This cover closes the gearbox of a robot's left drive wheel and carries the outer ends of its shafts. Positions are (forward, up) from the wheel axle; z runs from the case's inner face toward the cover.

The case's rim lies at z = 14.7. Its outline wraps circles of radius 17.6 at (0, 0) and (35.2, 7.5) and of 13.6 at (52.8, 11.2), with 2 mm walls. Screws of 2.2 mm enter it at (−7.9, 18), (30.5, −13.6) and (40.3, 27).

Two 2 mm steel pins, pressed into the case, end at z = 16.7, at (17.6, 3.7) and (35.2, 7.5). The first one's gear ends at z = 10.5. The second's ends at 14.5, with a gate mark at radius 12.7. A nylon axle journal ends at z = 16.2; its draft takes it from 5 mm at z = 11.7 to 4.9 mm at its end.

The first pin carries up to 45 N, shared with the case. The journal turns at 80 rpm and sees 70 N at worst. Hair and dust must stay out. 60,000 a year.

The nylon journal can run straight in the cover if the cover is acetal, so I mould it in that and save a bearing. The bore is 5.15 mm in a boss that makes it 4.8 mm long; less its chamfer and the 0.3 mm that the journal stops short, 70 N on about 4.9 x 4.1 mm is 3.5 MPa on average, and more at the inner end, where the tapered journal is thickest.

Two pins in two tight holes would fight the moulding's shrinkage. Only the first is pressed in, over about 3 mm. The second stands in a slot with 0.6 mm of free length along the gear train, which still holds it sideways against the tooth forces.

The plate is 1.8 mm thick, with 1 mm pads over the pins and the axle so that their holes stay blind and keep dust out. Without its pad the axle's bore would run right through the plate, and the gap of about 0.12 mm round the journal's end would let in dust and fine hair. That pad is 8.6 mm across, as wide as the boss, and closes the bore from z = 16.5 to 17.5, 0.3 mm clear of the journal's end. The first pin's boss reaches down to z = 10.65 and stays 0.15 mm clear of its gear. A groove 0.6 mm deep gives the other gear's gate mark room to turn. A 1.2 mm lip centres the cover in the case.

The model, in FreeCAD:

```python
"""Left gear cover, drawn as the right one and mirrored at the end. From the wheel axle x runs forward; y runs up until the mirroring and down in the result, where heights above the axle are negative y; z runs from the case's inner face toward the cover."""

import math
import FreeCAD as App
import Part
from FreeCAD import Vector

WALL = 2
DRAFT = 0.6
SMALL_CLEAR = 2.5
SMALL_BOSS = 4.8
GEAR_PIN, PIN_SEAT, PIN_FLOOR, PIN_SLOT = 2, 1.97, 0.7, 0.6  # ISO 2338, in blind seats; a slot's free length
GATE_SUNK, GATE_GROOVE = 0.6, 2.4  # the relief that faces a gate's vestige, and its width where a gear turns
WHEEL_GATE_R = 12.7
TRAIN_ANGLE = 12
MODULE = 0.6
PINION = 12
GEAR = 48
STAGE = MODULE * (PINION + GEAR) / 2
CASE_FLOOR, CASE_H, CASE_R, CASE_END_R = 1.8, 14.7, 17.6, 13.6
CASE_SCREWS = ((-4, 19.3), (27, -19.6), (45, 18))
GEAR_LEVELS, SMALL_W, BIG_W = (2, 6), 5, 3.5
SIDES = (1, -1)
FAR = 200


def polar(r, angle):
    return r * math.cos(math.radians(angle)), r * math.sin(math.radians(angle))


def discs(d, z0, z1, *centres):
    """Upright cylinders of diameter d from z0 to z1."""
    return [Part.makeCylinder(d / 2, z1 - z0, Vector(x, y, z0)) for x, y in centres or [(0, 0)]]


def hull(*circles):
    """A band stretched round circles (x, y, r), listed anticlockwise."""
    ways = [math.degrees(math.atan2(b[1] - a[1], b[0] - a[0]) - math.acos((a[2] - b[2]) / math.dist(a[:2], b[:2]))) for a, b in zip(circles, circles[1:] + circles[:1])]
    on = lambda c, way: Vector(c[0], c[1], 0) + Vector(*polar(c[2], way), 0)
    edges = []
    for k, c in enumerate(circles):
        sweep = (ways[k] - ways[k - 1]) % 360
        if 1e-6 < sweep < 360 - 1e-6:
            edges.append(Part.Arc(on(c, ways[k - 1]), on(c, ways[k - 1] + sweep / 2), on(c, ways[k])).toShape())
        edges.append(Part.LineSegment(on(c, ways[k]), on(circles[(k + 1) % len(circles)], ways[k])).toShape())
    return Part.Face(Part.Wire(edges))


def prism(d, z0, z1, at=(0, 0), taper=DRAFT):
    """A round extrusion with draft, that has diameter d at z0 and narrows toward z1."""
    h = abs(z1 - z0)
    return Part.makeCone(d / 2, d / 2 - h * math.tan(math.radians(taper)), h, Vector(*at, z0), Vector(0, 0, z1 - z0))


def straight(face, z0, z1):
    """An extrusion without draft."""
    return face.translated(Vector(0, 0, z0)).extrude(Vector(0, 0, z1 - z0))


def lead_in(d, z, size=0.4):
    """A chamfer at the mouth of a bore that runs up from z."""
    return Part.makeCone(d / 2 + size, d / 2 - 0.1, size + 0.1, Vector(0, 0, z))


def on_train(x, y=0.0):
    p = App.Rotation(Vector(0, 0, 1), TRAIN_ANGLE).multVec(Vector(x, y, 0))
    return p.x, p.y


def gear_case_plan(inset=0.0):
    mid = (*on_train(2 * STAGE), CASE_R - inset)
    return hull((0, 0, CASE_R - inset), mid, (*on_train(3 * STAGE), CASE_END_R - inset), mid)


CASE_BOSSES = [on_train(*p) for p in CASE_SCREWS]
CASE_PINS = [on_train(STAGE), on_train(2 * STAGE)]


def gate_groove(r, at, z):
    """A groove in a cover, in which the gate of the gear under it runs."""
    outer = discs(2 * r + GATE_GROOVE, z, z + GATE_SUNK, at)[0]
    return outer.cut(discs(2 * r - GATE_GROOVE, z, z + GATE_SUNK, at)[0])


def make_right_gear_cover():
    """One gear pin is pressed into it; the other stands in a slot along the train, which takes up the shrinkage between them."""
    top = CASE_H + CASE_FLOOR
    slot = hull(*((*on_train(2 * STAGE + s * PIN_SLOT / 2), GEAR_PIN / 2) for s in SIDES))

    plate = straight(gear_case_plan(0.15), CASE_H, top)
    rim = straight(gear_case_plan(WALL + 0.1), CASE_H - 1.2, CASE_H)
    rim = rim.cut(straight(gear_case_plan(WALL + 1.3), CASE_H - 1.2, CASE_H))
    gap = Part.makeBox(1.8 * STAGE, 2 * FAR, FAR, Vector(STAGE, -FAR, 0))
    gap.rotate(Vector(0, 0, 0), Vector(0, 0, 1), TRAIN_ANGLE)
    rim = rim.cut(gap)

    cover = plate.multiFuse(
        discs(SMALL_BOSS + 0.2, CASE_H, top, *CASE_BOSSES)
        + [
            rim,
            prism(4.8, CASE_H, GEAR_LEVELS[0] + SMALL_W + BIG_W + 0.15, CASE_PINS[0]),
            prism(8.6, CASE_H, CASE_H - 3),
        ]
        + discs(8.6, top, top + 1)
        + discs(4.8, top, top + 1, *CASE_PINS)  # pads that keep the axle's bore and the pins' holes blind
    ).removeSplitter()

    cuts = discs(PIN_SEAT, 0, top + 1 - PIN_FLOOR, CASE_PINS[0])
    cuts.append(straight(slot, 0, top + 1 - PIN_FLOOR))
    cuts += discs(5.15, 0, top) + discs(SMALL_CLEAR, 0, top, *CASE_BOSSES)
    cuts.append(lead_in(5.15, CASE_H - 3))
    cuts.append(prism(GEAR_PIN + 0.05, CASE_H - 1, GEAR_LEVELS[0], CASE_PINS[0], -2))
    cuts.append(gate_groove(WHEEL_GATE_R, CASE_PINS[1], CASE_H))
    for tool in cuts:
        cover = cover.cut(tool)
    cover = cover.removeSplitter()

    # chamfer at the slot's mouth
    mouth = Vector(*CASE_PINS[1], CASE_H)
    edges = [e for e in cover.Edges if all(v.Point.distanceToPoint(mouth) < GEAR_PIN for v in e.Vertexes)]
    return cover.makeChamfer(0.3, edges)


result = make_right_gear_cover().mirror(Vector(0, 0, 0), Vector(0, 1, 0))
Part.show(result)
```
